Tool builders want to fix brackets to the back of our cryopump. Give them an M8 thread at four places, without cutting into the vacuum wall.

The places are on the flat outer face of the stainless 304 base plate, on a 260 mm circle, at 45 degrees to the ports. The plate is 12 mm thick with high vacuum behind it. Its flat face ends 142 mm from the centre, so there are 12 mm between each thread's axis and the edge.

As the worst case, one point carries the whole 40 kg pump: 400 N sideways at the bracket's face. The air side sees a clean room and up to 60 °C during purging. At four per pump we need 1,200 a year.

An M8 thread cut into the 12 mm plate would leave little metal in front of the vacuum, so the thread gets its own boss, welded on the outside. Stainless 304 matches the plate for welding. A plain round shape is quick to turn from bar at 1,200 a year, and needs no turning to an angle before it is welded.

The boss is 14 mm across, which leaves 3 mm of wall round the thread and 5 mm of flat plate outside it for the weld. It is 10 mm high, with 8 mm of thread, one screw diameter. The tapping drill goes right through, which gives the tap room to run out below the last full thread.

At the foot, 400 N × 10 mm = 4,000 N·mm acts on a section modulus of about 255 mm³. That is 16 MPa, low for 304. The top edge is broken by 0.4 mm.

CAD program (OpenSCAD, mm):

```openscad
// Boss.

$fn = 96;

PITCH = 1.25;    // M8
TAP_DEPTH = 8;
EDGE = 0.4;
BOSS_D = 14;
BOSS_H = 10;
eps = 0.01;

module disc(d, z0, z1) {
    translate([0, 0, z0])
        cylinder(d = d, h = z1 - z0);
}

// A thread, drilled two pitches deeper.
module tapped(size, mouth, end) {
    disc(size, end, mouth + eps);
    disc(size - PITCH, end - 2 * PITCH, mouth + eps);
}

module boss() {
    difference() {
        rotate_extrude()
            polygon([
                [0, 0],
                [BOSS_D / 2, 0],
                [BOSS_D / 2, BOSS_H - EDGE],
                [BOSS_D / 2 - EDGE, BOSS_H],
                [0, BOSS_H]
            ]);
        tapped(8, BOSS_H, BOSS_H - TAP_DEPTH);
    }
}

boss();
```
